A tamping rammer's leg slides in a guide hung under the crankcase; 3,000 guides are needed a year. Measured along the leg's axis from the crankcase's underside, the crankcase offers a 100 mm bore 13 mm deep, four M10 threads at ±86 mm across and ±45 mm fore and aft, and free room 106 mm across up to +60; an aluminium piston head (running face between -26 and +56) and an aluminium leg tube (top end between -173 and +4), both 87.8 mm across, run inside, a shoulder on the leg rises to -270, and a rubber bellows with a 166 mm cuff is clamped by a 20 mm band between -45 and -25. The side thrust reaches 1.8 kN, everything runs in splashed oil at up to 100 °C, the joint must be oil-tight, and oil must drain back from the crankcase while air passes to the bellows.

Two aluminium pieces rub here in oil, so I choose cast iron: sand cast, turned, drilled, and ground to 88 mm in the bore. The 0.2 mm of play loses about 0.08 mm at 100 °C, since aluminium grows more than iron.

A cored relief, 2 mm deep, splits the bore into two lands of about 120 mm, so only these are ground. The tube ends at -257, 13 mm short of the leg's shoulder. Its wall is 5 mm at the foot and thickens towards a 14 mm flange with four 11 mm holes.

A spigot with a groove for a 96 x 2.5 O-ring seals the joint. Above it the tube stands 50 mm into the crankcase, and two 10 mm holes at +17 return the oil. Two 20 mm ports at -60 let air through to the bellows.

The bellows sits on a 166.5 mm collar, whose 1 mm bead at the lower end keeps the clamped cuff from slipping off.

The part in FreeCAD (millimetres):

```python
"""Guide tube. z runs up the leg's axis from the ground; the crankcase's underside, the brief's zero, is at z = 482."""

import math

import FreeCAD as App
import Part
from FreeCAD import Vector

STOCK = 2
CLEAR = {6: 6.6, 8: 9, 10: 11, 12: 13}
BORE = 88
SPIGOT_D = 100
SPIGOT_H = 10
CUFF_D = 166
COLLAR_D, BEAD, BEAD_W = CUFF_D + 0.5, 1, 3.5  # each cuff is stretched over a bead at the end of its seat
CLAMP_Z = (208, 437)
VENT_D = 10
PORT_D = 20
PORT_Z = 422
CASE_Z = (482, 750)
GUIDE_Z, GUIDE_FLANGE, GUIDE_X, GUIDE_Y = 225, 14, 86, 45
GUIDE_TOP_Z, GUIDE_TOP_D, RETURN_Z = 532, 98, 499  # the guide stands up into the crankcase, and two holes let the oil back


def turned(profile):
    """Corners (radius, z) revolved about z."""
    corners = [(0, profile[0][1]), *profile, (0, profile[-1][1])]
    points = [Vector(r, 0, z) for r, z in corners]
    face = Part.Face(Part.makePolygon(points + points[:1]))
    return face.revolve(Vector(0, 0, 0), Vector(0, 0, 1), 360)


GUIDE_SCREWS = [(x, y) for y in (-GUIDE_Y, GUIDE_Y) for x in (GUIDE_X, -GUIDE_X)]


def seal_land(z):
    """A spigot with the groove of a 96 x 2.5 O-ring."""
    r = SPIGOT_D / 2 - 0.04
    return [(r, z), (r, z + 3), (48, z + 3), (48, z + 6.5), (r, z + 6.5), (r, z + SPIGOT_H - 1), (r - 1, z + SPIGOT_H)]


def bead(end, way):
    """The bead that keeps a clamped cuff from being pulled off its seat, from its back to its lead-in."""
    r = COLLAR_D / 2
    return [(r, end - way * BEAD_W), (r + BEAD, end - way * BEAD_W), (r + BEAD, end - way * 2), (r - 1, end)]


GUIDE_LIP_Z, COLLAR_Z = CASE_Z[0] - GUIDE_FLANGE, CLAMP_Z[1] - 4
RELIEF = [(BORE / 2 - STOCK, 345), (BORE / 2 + STOCK, 353), (BORE / 2 + STOCK, 404), (BORE / 2 - STOCK, 412)]  # cored between the two running lands


def flange_outline(radius, z):
    """The flange's rounded rectangle at height z, with the given corner radius."""
    y = 124 / 2 - 14
    centres = [(GUIDE_X, y - 2), (-GUIDE_X, y - 2), (-GUIDE_X, -y - 2), (GUIDE_X, -y - 2)]
    arcs = [
        Part.makeCircle(radius, Vector(cx, cy, z), Vector(0, 0, 1), 90 * i, 90 * (i + 1))
        for i, (cx, cy) in enumerate(centres)
    ]
    edges = []
    for arc, following in zip(arcs, arcs[1:] + arcs[:1]):
        edges += [arc, Part.makeLine(arc.Vertexes[-1].Point, following.Vertexes[0].Point)]
    return Part.Wire(edges)


def guide_casting():
    """The guide tube with its flange and the collar that carries the bellows."""
    r, web, lip = COLLAR_D / 2, GUIDE_LIP_Z - 3, GUIDE_LIP_Z
    draft = GUIDE_FLANGE * math.tan(math.radians(2))
    flange = Part.makeLoft(
        [flange_outline(14, lip), flange_outline(14 - draft, lip + GUIDE_FLANGE)], True, True
    )
    body = turned([
        (49, GUIDE_Z), (54, web), (75.5, web), (77, COLLAR_Z),
        *bead(COLLAR_Z, -1)[::-1],
        (r, lip), (r + 3, lip), (r + 2.8, lip + 3),
    ])
    body = body.makeFillet(4, [e for e in body.Edges if abs(e.CenterOfMass.z - web) < 1])
    return body.fuse(flange)


def guide_bore(r):
    return [(r + 1.5, GUIDE_Z), (r, GUIDE_Z + 3), (r, GUIDE_TOP_Z - 1), (r + 1, GUIDE_TOP_Z)]


top = Part.makeCylinder(
    GUIDE_TOP_D / 2, GUIDE_TOP_Z - CASE_Z[0] - SPIGOT_H, Vector(0, 0, CASE_Z[0] + SPIGOT_H)
)
port = Part.makeCylinder(PORT_D / 2, 2 * BORE, Vector(-BORE, 0, PORT_Z), Vector(1, 0, 0))
oil_return = Part.makeCylinder(VENT_D / 2, 2 * BORE, Vector(0, -BORE, RETURN_Z), Vector(0, 1, 0))
screws = [
    Part.makeCylinder(CLEAR[10] / 2, GUIDE_FLANGE, Vector(x, y, GUIDE_LIP_Z))
    for x, y in GUIDE_SCREWS
]

result = (
    guide_casting()
    .fuse(turned(seal_land(CASE_Z[0])))
    .fuse(top)
    .removeSplitter()
    .cut(turned(guide_bore(BORE / 2)))
    .cut(turned(RELIEF))
    .cut(port)
    .cut(oil_return)
    .cut(screws)
    .removeSplitter()
)
Part.show(result)
```
